This housing carries both shafts of a rotary lobe pump and holds their oil. Measure from its front face, midway between the shafts.

- Shafts: 32 mm up and down. Bearing cups, 55 mm across, lie 26 to 39 and 75 to 88 mm back, then a 2.5 mm ring.
- Retainers: 80 mm flanges, 6.5 to 11.5 mm back, M6 screws at ±24, ±24 from each shaft.
- Pump case, in front: M6 at ±41, ±75; 8 mm dowels at (20, 80) and (−20, −80), seen from behind.
- Gears: 68 mm across, 112 to 132 mm back. Rear cover at 150 mm: M6 at ±34, 0 and ±27.5, ±68; 4 mm dowels at (36, 11) and (−36, −11), seen from behind, centre its shaft seal.
- Feet: 45° faces centred 46.5 mm out, 75.5 mm down, 68 mm back; two M8, 45 mm apart. Allow the same above.
- Four G1/2 oil fittings; M8 lifting eye on top.

Each front bearing pushes sideways with 7.9 kN. Leaks from the case must drain outside. The room is hosed daily. Build 300 a year, cheaply.

It touches no product and must be cheap, so it is sand-cast grey iron, machined and nickel-plated against the hoses. Where the plating is damaged it will rust. 

The 55 mm bores run from the front to a ledge at 90.5 mm, so cups and ring all go in from one side. The front cup presses on its bore with 7,900 / (55 × 13) = 11 MPa. Bores and dowel holes are cut from one datum, because together they place the rotors in the case.

An 82 mm recess round each shaft, 12 mm deep, makes a leak room with one 6 mm drain below and another above. Behind it, 6 mm oilways join the gear room to a second room between the bearings. The gear room is 73 mm across at each shaft, 2.5 mm clear of the teeth. It narrows to 52 mm in the middle, which leaves metal for the cover screws there. Four equal pads take the feet below or above. That is why there are two leak drains: if the pump is turned over to stand on its upper pads, the first one points up, and without the second, leaks would stand 20 mm deep in the recess that is then the lower one. Hose water can enter the drain on top, as it can the leak room's open sides, but it runs out below.

The model, in CadQuery:

```python
"""Gearbox."""

import math
import cadquery as cq

CENTRES = 64
SHAFTS = [(0, -CENTRES / 2), (0, CENTRES / 2)]  # drive shaft below, lay shaft above
EDGE = 0.3
CHAMFER = 1
G12 = 20.96  # ISO 228 G1/2
TAPS = {6: (1, 5), 8: (1.25, 6.8)}  # pitch, tap drill
CASE_H = 186
ARCH_R = 95
CASE_SCREWS = [(x, y) for x in (-41, 41) for y in (-75, 75)]
DOWELS = [(-20, -80), (20, 80)]
DOWEL_D = 8
DOWEL_DEEP = 12
BOX_L, BOX_W, BOX_H, BOX_TAPER, BOX_KNEE, BOX_LEAN, BOX_CROWN, BOX_R, KNEE_R = 150, 101, 167, 2, 36, 10, 130, 13, 50
WALL_AT, LUG_L, LUG_W, LUG_FROM, LUG_TOP, LUG_R = 12, 27, 119, 53.5, 90.5, 11
DRAFT, BLEND = 1.5, 3
LUG_RISE = LUG_W / 2 * math.tan(math.radians(DRAFT))
PAD_X = 46.5
PAD_Y = 75.5
PAD_W = 23.5
PAD_MID = 68
PAD_R = 9
PAD_PITCH = 45
PAD_TAP = 15
SADDLE = (23.5, 103)
PAD_BREAK_AT = 34  # the pads' chamfers begin here, as no cutter gets into the corner at the lugs
TOP, EYE_AT, OIL_AT, BOSS_D, LEVEL_D, LEVEL_X = 85, 40, 125, 30, 27, 48.5
LEVEL_Y = 22  # the lower side port is plugged; the oil stands at the glass in the upper one, over the upper bearings' lowest rollers
ROOM_D, WAIST_W, ROOMS = 73, 52, [(47, 71), (95, BOX_L + 10)]  # oil rooms
OILWAYS, OILWAY_D, OILWAY_END = [(0, -65), (0, 65)], 6, 67
LANTERN_D, LEDGE_D, M6_TAP, CASE_TAP, OIL_TAP = 82, 52, 13, 16, 21
BACK_BOLTS = [(s * x, y) for s in (-1, 1) for x, y in ((27.5, -68), (34, 0), (27.5, 68))]
BACK_PINS = [(-36, -11), (36, 11)]
BACK_PIN_D = 4
BACK_PIN_IN = 9
BACK_PIN_FIT = 0.01
BEARING_OD = 55
BEARING_T = 17
CUP_T = 13
FRONT_AT = 22
SPACER_L = 36
SETTING_T = 2.5
REAR_AT = FRONT_AT + BEARING_T + SPACER_L
LEDGE_AT = REAR_AT + CUP_T + SETTING_T
RETAINER_SCREWS = [(x, y) for x in (-24, 24) for y in (-24, 24)]
TIGHT = 0.015
PADS = [cq.Plane((sx * PAD_X, sy * PAD_Y, PAD_MID), (0, 0, 1), (sx, sy, 0)) for sy in (1, -1) for sx in (1, -1)]
PAD_HOLES = [(s * PAD_PITCH / 2, 0) for s in (-1, 1)]
FILLER, DRAIN = (cq.Plane((0, s * TOP, OIL_AT), (0, 0, 1), (0, s, 0)) for s in (1, -1))
LEVEL, SIGHT = (cq.Plane((s * LEVEL_X, -s * LEVEL_Y, OIL_AT), (0, 0, 1), (s, 0, 0)) for s in (1, -1))
EYE, EYE_SEAT_D, EYE_TAP = cq.Plane((0, TOP - 0.5, EYE_AT), (0, 0, 1), (0, 1, 0)), 20, 15
LEAKS = [cq.Plane((0, s * LUG_TOP, WALL_AT / 2), (1, 0, 0), (0, s, 0)) for s in (1, -1)]  # drain the gap behind the case, whichever way up the pump stands
LEAK_L = 20


def turned(*points):
    """A half section of (diameter, z) points, revolved about z."""
    return cq.Workplane("XZ").polyline([(d / 2, z) for d, z in points]).close().revolve(360, (0, 0, 0), (0, 1, 0))


def tapped(d, depth):
    """A blind tapped hole below z = 0, with its tap drill."""
    pitch, core = TAPS[d]
    deep = depth + 3 * pitch
    return turned((0, 0), (d, 0), (d, -depth), (core, -depth), (core, -deep), (0, -deep - 0.3 * core))


def placed(tool, plane, points=((0, 0),)):
    """Copies of a tool at points on a plane."""
    return cq.Workplane(plane).pushPoints(list(points)).eachpoint(lambda at: tool.val().moved(at), True)


def bores(plane, d, depth, points=((0, 0),)):
    """Round tools that reach down from points on a plane."""
    return cq.Workplane(plane).pushPoints(list(points)).circle(d / 2).extrude(-depth)


def boss(plane, base_d, d, height):
    """A cone that ends at a plane."""
    cone = cq.Solid.makeCone(base_d / 2, d / 2, height, cq.Vector(0, 0, -height))
    return cq.Workplane(obj=cone.moved(plane.location))


def drafted(part, top):
    """The part under a top face that falls away from x = 0."""
    fall = CASE_H * math.tan(math.radians(DRAFT))
    under = [(-CASE_H, -CASE_H), (CASE_H, -CASE_H), (CASE_H, top - fall), (-CASE_H, top + fall)]
    return part.intersect(cq.Workplane("XZ").polyline(under).close().extrude(CASE_H, both=True))


def blended(body, part, radius, above=0):
    """The union of body and part, with fillets where they meet above a height."""
    old = cq.Compound.makeCompound(body.edges().vals() + part.edges().vals())

    def is_seam(edge):
        middle = edge.positionAt(0.5)
        return middle.z > above and cq.Vertex.makeVertex(*middle.toTuple()).distance(old) > 0.001

    return body.union(part).edges().filter(is_seam).fillet(radius)


def box_outline(width, height, corner):
    """Upright sides that lean in beyond the shafts, under a shallow crown."""
    lean = height / 2 * math.tan(math.radians(BOX_LEAN))
    side = [(width / 2 - lean, -BOX_KNEE - height / 2), (width / 2, -BOX_KNEE), (width / 2, BOX_KNEE), (width / 2 - lean, BOX_KNEE + height / 2)]
    return (
        cq.Sketch()
        .polygon([*side, *[(-x, -y) for x, y in side], side[0]])
        .push([(0, BOX_CROWN - height / 2)])
        .circle(BOX_CROWN, mode="i")
        .push([(0, height / 2 - BOX_CROWN)])
        .circle(BOX_CROWN, mode="i")
        .reset()
        .vertices(">Y or <Y")
        .fillet(corner)
        .reset()
        .vertices(">X or <X")
        .fillet(KNEE_R)
        .reset()
    )


def borders(part, *planes):
    """The outer edges of the part's faces on the planes."""

    def is_on(face, plane):
        return abs(face.normalAt().dot(plane.zDir)) > 0.999999 and abs(plane.toLocalCoords(face.Center()).z) < 0.01

    flats = [face for face in part.faces().vals() if face.geomType() == "PLANE"]
    return part.newObject([edge for plane in planes for face in flats if is_on(face, plane) for edge in face.outerWire().Edges()])


def gearbox_outside():
    """The gearbox before it is cored and bored; it parts on x = 0."""
    half = PAD_W / 2 * math.sqrt(0.5)

    # two foot pads
    saddle = (
        cq.Workplane("XY")
        .workplane(offset=SADDLE[0])
        .polyline([(0, BOX_KNEE), (PAD_X + 2 * half - PAD_Y + BOX_KNEE, BOX_KNEE), (PAD_X + half, PAD_Y - half), (PAD_X - half, PAD_Y + half), (0, TOP)])
        .close()
        .extrude(SADDLE[1] - SADDLE[0])
    )
    saddle = drafted(saddle, SADDLE[1])
    saddle = saddle.edges().filter(lambda e: e.tangentAt(0).x * e.tangentAt(0).y > 0.4).fillet(PAD_R)
    saddle = saddle.edges().filter(lambda e: e.Center().z > PAD_MID).edges(">Y").fillet(PAD_R - 1)
    unbroken = saddle.intersect(cq.Workplane("XY").box(2 * CASE_H, 2 * CASE_H, 2 * PAD_BREAK_AT))
    saddle = borders(saddle, PADS[0]).chamfer(EDGE).union(unbroken).mirror("YZ", union=True)

    lug = (
        cq.Workplane("XY")
        .polyline([(0, LUG_FROM - LUG_RISE), (LUG_W / 2, LUG_FROM), (LUG_W / 2, LUG_TOP - LUG_RISE), (0, LUG_TOP)])
        .close()
        .extrude(LUG_L)
        .intersect(cq.Workplane("XY").center(0, CASE_H / 2 - ARCH_R).circle(ARCH_R).extrude(2 * LUG_L, both=True))
    )
    lug = lug.edges("|Z").edges(">X").edges(">Y").fillet(LUG_R)
    lug = lug.edges("|Z").edges(">X").edges("<Y").fillet(BLEND + 1)
    lug = drafted(lug, LUG_L)
    lug = lug.faces(">Z").edges().filter(lambda e: e.Center().x > 1).fillet(BLEND - 1)
    lug = lug.mirror("YZ", union=True)

    box = (
        cq.Workplane("XY")
        .workplane(offset=WALL_AT)
        .placeSketch(box_outline(BOX_W, BOX_H, BOX_R))
        .extrude(BOX_L - WALL_AT, taper=BOX_TAPER)
    )
    box = blended(box, lug, BLEND + 1, above=WALL_AT + 0.1)
    box = blended(box, saddle, BLEND, above=2 * LUG_L)
    box = blended(box, boss(FILLER, BOSS_D + 1, BOSS_D, 12), BLEND)
    box = box.intersect(cq.Workplane("XY").box(2 * CASE_H, CASE_H, 2 * CASE_H, centered=(True, False, True)))
    box = box.mirror("XZ", union=True)
    ports = boss(LEVEL, LEVEL_D + 2 * BLEND, LEVEL_D, 5).add(boss(SIGHT, LEVEL_D + 2 * BLEND, LEVEL_D, 5))
    return blended(box, ports, BLEND)


def oil_room(start, end):
    floor = cq.Workplane("XY", origin=(0, 0, start))
    room = floor.rect(WAIST_W, CENTRES).extrude(end - start)
    for x, y in SHAFTS:
        room = room.union(cq.Workplane("XY", origin=(x, y, start)).circle(ROOM_D / 2).extrude(end - start))
    room = room.edges("|Z").filter(lambda e: abs(e.Center().y) < CENTRES / 4).fillet(2 * BLEND)
    return room.faces("|Z").edges().fillet(BLEND)


# the edges of its milled faces are broken where a hand meets them
box = gearbox_outside()
for span in ROOMS:
    box = box.cut(oil_room(*span))

front = cq.Plane((0, 0, 0), (1, 0, 0), (0, 0, -1))
wall = cq.Plane((0, 0, WALL_AT), (1, 0, 0), (0, 0, -1))
back = cq.Plane((0, 0, BOX_L), (1, 0, 0), (0, 0, 1))

shaft_bore = turned(
    (0, 0),
    (LANTERN_D, 0),
    (LANTERN_D, WALL_AT),
    (BEARING_OD + 2 * CHAMFER, WALL_AT),
    (BEARING_OD, WALL_AT + CHAMFER),
    (BEARING_OD, LEDGE_AT),
    (LEDGE_D, LEDGE_AT),
    (LEDGE_D, BOX_L),
    (0, BOX_L),
)
for x, y in SHAFTS:
    box = box.cut(shaft_bore.translate((x, y, 0)))
    box = box.cut(placed(tapped(6, M6_TAP), wall, [(x + sx, sy - y) for sx, sy in RETAINER_SCREWS]))

box = box.cut(placed(tapped(6, CASE_TAP), front, CASE_SCREWS))
box = box.cut(cq.Workplane("XY").pushPoints(DOWELS).circle((DOWEL_D - TIGHT) / 2).extrude(DOWEL_DEEP))

box = box.cut(placed(tapped(6, M6_TAP), back, BACK_BOLTS))
box = box.cut(bores(back, BACK_PIN_D - BACK_PIN_FIT, BACK_PIN_IN, BACK_PINS))
box = box.cut(bores(back, OILWAY_D, BOX_L - OILWAY_END, OILWAYS))

for pad in PADS:
    box = box.cut(placed(tapped(8, PAD_TAP), pad, PAD_HOLES))
for port in (FILLER, DRAIN, LEVEL, SIGHT):
    box = box.cut(bores(port, G12, OIL_TAP))

box = box.cut(cq.Workplane(EYE).circle(EYE_SEAT_D / 2).extrude(5))
box = box.cut(placed(tapped(8, EYE_TAP), EYE))
for leak in LEAKS:
    box = box.cut(bores(leak, OILWAY_D, LEAK_L))

box = borders(box, front, back, FILLER, DRAIN).chamfer(EDGE)
box = borders(box, wall).filter(lambda e: abs(e.Center().y) < BOX_KNEE).chamfer(EDGE)

result = box
```
